Customers bolt their grippers to this piece at the end of a 10 kg robot arm. The tool side has to follow ISO 9409-1-40-4-M6: 50 h8 spigot, 25 H7 recess, four M6 threads and a 6 mm pin hole on a 40 circle.

The other side sits on a steel hub 57 mm across. With the pin hole on +x, the hub offers:
- a centring pilot, 15.97 across and 2 high;
- four M4 threads at (±6.7, ±18.3);
- a 4 mm dowel, 3.5 high, at (−17.5, 0), to set the angle.

The drives can load it with 82 N m of bending and 43 N m of twist. The gripper lies flat on the front, so nothing may stand out there. Tools are changed often, in coolant mist. Plan for 800 a year.

Threads that see frequent tool changes should be steel, so I turn the flange from C45 and blacken it. It is 9.5 mm thick, and the M6 threads run right through.

The outside is 57 mm like the hub, stepping down to the 49.98 spigot over the front 6 mm. A 16 mm bore fits the hub's pilot, and the 25 mm recess is 6.5 deep in front of it.

Four M4 screws hold it from the front, between the M6 threads. Their counterbores are 8 wide and 4.2 deep, so the 4 mm heads stay just below the face. At 82 N m of bending in the worst direction, with the flange tilting over its rim, the most loaded screw sees about 0.95 kN.

The pilot already centres the flange, and a round dowel hole would fight it. The dowel therefore enters a radial slot, 4.04 wide with 0.5 mm to spare each way along the radius, and sets only the angle.

CAD program (build123d, mm):

```python
"""Tool flange."""

import math
from collections import namedtuple
from build123d import *

def polar(radius, *angles):
    return [(radius * math.cos(math.radians(a)), radius * math.sin(math.radians(a))) for a in angles]


def circle_of(count, diameter, start=0.0):
    return polar(diameter / 2, *(start + 360 * k / count for k in range(count)))


def facing(way, x=0.0, y=0.0, z=0.0):
    """The plane through a point that looks along +X, -Y and so on."""
    normal = [float(way[0] + "1") * (way[1] == axis) for axis in "XYZ"]
    return Plane((x, y, z), x_dir=(0, 1, 0) if way[1] == "X" else (1, 0, 0), z_dir=normal)


Holes = namedtuple("Holes", "plane points d depth kind through", defaults=("drill", False))
Slot = namedtuple("Slot", "floor length depth width", defaults=(4,))  # along its floor's x axis; the length lies between its round ends
StrainWave = namedtuple("StrainWave", "od pcd thread pilot input_pilot output output_pcd output_bolts output_thread generator")
PITCH = {3: 0.5, 4: 0.7, 5: 0.8, 6: 1.0, 8: 1.25, 10: 1.5, 14: 2.0}
CLEARANCE = {3: 3.4, 4: 4.5, 5: 5.5, 6: 6.6, 8: 9, 10: 11, 14: 15.5}
LEAD_IN = 0.5
HAND = 116
WAVE_17 = StrainWave(79, 71, 4, 65, 48, 40, 27, 6, 5, 43)
WAVE_FLANGE, WAVE_REACH = 8, 24  # of the strain wave reducer behind the hub: its flange's thickness, and how far its output lies from its seat
NOSE_END = 56
ADAPTER_T = 10
FLANGE_D, FLANGE_T = 57, 9.5
FLANGE_PCD, FLANGE_SPIGOT, FLANGE_RECESS = 40, (49.98, 6), (25, 6.5)  # ISO 9409-1-40-4-M6: spigot 50 h8 and recess 25 H7, with their lengths


def rounded(corners, at=Plane.XY):
    """A closed outline through corners (x, y, before, after), each rounded over these lengths of its two sides."""
    points = [Vector(c[0], c[1]) for c in corners]
    before, after = [c[2] if len(c) > 2 else 0 for c in corners], [c[-1] if len(c) > 2 else 0 for c in corners]
    sides = []
    for k, start in enumerate(points):
        n = (k + 1) % len(points)
        run = points[n] - start
        share = min(1, 0.96 * run.length / max(after[k] + before[n], 1e-9))
        sides.append((start + run.normalized() * after[k] * share, points[n] - run.normalized() * before[n] * share))
    edges = []
    for k, (start, end) in enumerate(sides):
        if before[k]:
            turn = (points[k] - sides[k - 1][1]).get_angle(start - points[k])
            edges.append(Edge.make_bezier(sides[k - 1][1], points[k], start, weights=[1, math.cos(math.radians(turn / 2)), 1]))
        edges.append(Edge.make_line(start, end))
    return at * Wire(edges)


def turned(profile, at=Plane.XY):
    """A solid of revolution about the plane's normal, through corners (radius, height, rounding)."""
    return at * Solid.revolve(Face(rounded(profile, Plane.XZ)), 360, Axis.Z)


def beside(plane, x, y, lift=0.0):
    return Plane(plane.from_local_coords((x, y, lift)), x_dir=plane.x_dir, z_dir=plane.z_dir)


def spots(holes, lift=0.0):
    """A plane on the axis of each hole."""
    return [beside(holes.plane, x, y, lift) for x, y in holes.points]


def thread_pitch(holes):
    return 1.0 if holes.kind == "fine" else PITCH[holes.d]


def drill(*patterns):
    """Cuts holes from the part that is being built. The drill runs three pitches past a blind thread, and leaves its point in a blind hole."""
    tools = []
    for holes in patterns:
        r, end = holes.d / 2, -holes.depth - 0.5 * holes.through
        profile = [(0, 0.5), (r, 0.5), (r, end), (0, end)]
        if holes.kind in ("tap", "fine") and not holes.through:
            pitch = thread_pitch(holes)
            profile[3:] = [(r - pitch / 2, end), (r - pitch / 2, end - 3 * pitch), (0, end - 3 * pitch - 0.36 * (r - pitch / 2))]
        if holes.kind in ("drill", "ream") and not holes.through:
            profile[3] = (0, end - 0.36 * r)
        tools += [turned(profile, at) for at in spots(holes)]
    add(tools, mode=Mode.SUBTRACT)


def slot_outline(slot, margin=0.0):
    with BuildSketch(slot.floor, mode=Mode.PRIVATE) as outline:
        SlotCenterToCenter(slot.length, slot.width + 2 * margin)
    return outline.sketch.face()


def mill_slots(*slots):
    add([Solid.extrude(slot_outline(slot), slot.floor.z_dir * (slot.depth + 0.5)) for slot in slots], mode=Mode.SUBTRACT)


def stepped(start, steps, edge=LEAD_IN, inside=False, lead=None):
    """Corners (radius, height) of diameters that follow one another, each (diameter, where it ends), with the outer edges broken.
    A lead (smallest diameter, angle) tapers the last one."""
    way, corners, z = -1 if inside else 1, [], start
    for k, (d, end) in enumerate(steps):
        r = d / 2
        corners += [(r - way * edge, z), (r, z + edge)] if k == 0 or way * (d - steps[k - 1][0]) > 0 else [(r, z)]
        corners += [(r, end - edge), (r - way * edge, end)] if k == len(steps) - 1 or way * (d - steps[k + 1][0]) > 0 else [(r, end)]
        z = end
    if lead:
        corners[-2:] = [(r, end - (r - lead[0] / 2) / math.tan(math.radians(lead[1]))), (lead[0] / 2, end)]
    return corners


def round_body(start, outside, inside=(), lead=None):
    """A turned body from the steps of its outside and of its bore."""
    hollow = stepped(start, inside, inside=True)[::-1] if inside else [(0, outside[-1][1]), (0, start)]
    return turned(stepped(start, outside, lead=lead) + hollow)


HUB_T = HAND - FLANGE_T - NOSE_END - ADAPTER_T - WAVE_FLANGE - WAVE_REACH
HUB_HOLES = Holes(facing("+Z", z=HUB_T), circle_of(WAVE_17.output_bolts, WAVE_17.output_pcd, 180 / WAVE_17.output_bolts),
                  CLEARANCE[WAVE_17.output_thread], HUB_T, through=True)
HUB_THREADS = Holes(HUB_HOLES.plane, polar(19.5, 70, 110, 250, 290), 4, HUB_T + 3, "tap", True)
HUB_DOWEL = Holes(HUB_HOLES.plane, [(-17.5, 0)], 4, HUB_T, "ream", True)
TOOL_FLANGE = (-FLANGE_T, [(FLANGE_D, -FLANGE_SPIGOT[1]), (FLANGE_SPIGOT[0], 0)], [(16, -FLANGE_RECESS[1]), (FLANGE_RECESS[0], 0)])
FLANGE_HOLES = Holes(Plane.XY, HUB_THREADS.points, CLEARANCE[4], FLANGE_T, through=True)
FLANGE_SINKS = Holes(Plane.XY, HUB_THREADS.points, 8, 4.2, "flat")
FLANGE_THREADS = Holes(Plane.XY, circle_of(4, FLANGE_PCD, 45), 6, FLANGE_T, "tap", True)
FLANGE_DOWEL = Holes(Plane.XY, circle_of(1, FLANGE_PCD), 6, FLANGE_T, "ream", True)  # for the tool's pin
FLANGE_SLOT = Slot(facing("+Z", *HUB_DOWEL.points[0], -FLANGE_T - 0.5), 1, FLANGE_T + 0.5, HUB_DOWEL.d + 0.04)


def ring_groove(diameter, start, width):
    return turned([(diameter / 2, start), (diameter / 2 + 5, start), (diameter / 2 + 5, start + width), (diameter / 2, start + width)])


def turned_piece(sizes, *patterns, groove=None, slot=None):
    with BuildPart() as piece:
        add(round_body(*sizes))
        if groove:
            add(ring_groove(*groove), mode=Mode.SUBTRACT)
        if slot:
            mill_slots(slot)
        for pattern in patterns:
            drill(pattern)
    return piece.part


result = turned_piece(TOOL_FLANGE, FLANGE_HOLES, FLANGE_SINKS, FLANGE_THREADS, FLANGE_DOWEL, slot=FLANGE_SLOT)
```
